Knob for the spool brake on a welding robot. A coil spring, 33 mm across, presses the spool hub against a felt washer so that the spool doesn't run on; the knob holds the other end of the spring with 65 N. It screws onto the end of a 25 mm spindle. From the spindle's shoulder the M10 stud stands 13 mm out, threaded from 3 to 13, and the knob is tightened against the shoulder by hand, with gloves. The hub's bore round the spring is 35.5 mm and ends 0.5 mm short of the shoulder. To change spools, a ring nut with a 46 mm opening has to pass over the knob. The welding wire is live, so the knob should not conduct. 1,200 a year.

The knob has to cover a 35.5 mm bore and still pass through a 46 mm nut. A diameter of 38 mm does both. Acetal insulates, is tough, and can be turned from bar at this volume without a mould.

The bottom 6 mm stay a full disc, which holds the spring. Above it two sides are milled away, leaving a wing 14 mm thick and 26 mm high that a gloved hand can turn. The body tapers to 26 mm at the top. A 7 mm hole crosses the wing.

The M10 thread is cut straight into the plastic, 15.5 mm deep, so the shoulder stops the knob before the stud bottoms. Ten millimetres engage. Tightened to 2 N m, the thread pulls about 1 kN, or roughly 6 MPa of shear. That is fine for acetal, but a spanner could strip it. It is the weak spot of a plastic thread.

The part in FreeCAD (millimetres):

```python
"""Brake knob."""

import math
import FreeCAD as App
import Part
from FreeCAD import Vector

LEAD_IN = 0.4
PITCH = 1.5


def turned(profile):
    """A solid turned about Z from (radius, z) points."""
    points = [Vector(r, 0, z) for r, z in profile]
    face = Part.Face(Part.makePolygon(points + points[:1]))
    return face.revolve(Vector(0, 0, 0), Vector(0, 0, 1), 360)


body = turned([(0, 0), (19 - LEAD_IN, 0), (19, LEAD_IN), (19, 8), (13, 32), (0, 32)])

# M10 thread with its deeper pilot hole and drill point
r, depth = 10 / 2, 15.5
pilot = (10 - PITCH) / 2
bottom = depth + 2 * PITCH
tip = bottom + pilot * math.tan(math.radians(20))
spindle = turned([(0, 0), (r, 0), (r, depth), (pilot, depth), (pilot, bottom), (0, tip)])

# The flats leave a wing 14 thick, with the eye right through it
wing = [Part.makeBox(18, 56, 26, Vector(x, -28, 6)) for x in (-25, 7)]
eye = Part.makeCylinder(7 / 2, 16, Vector(-8, 0, 25.5), Vector(1, 0, 0))

result = body.cut(spindle)
for side in wing:
    result = result.cut(side)
result = result.cut(eye).removeSplitter()

Part.show(result)
```
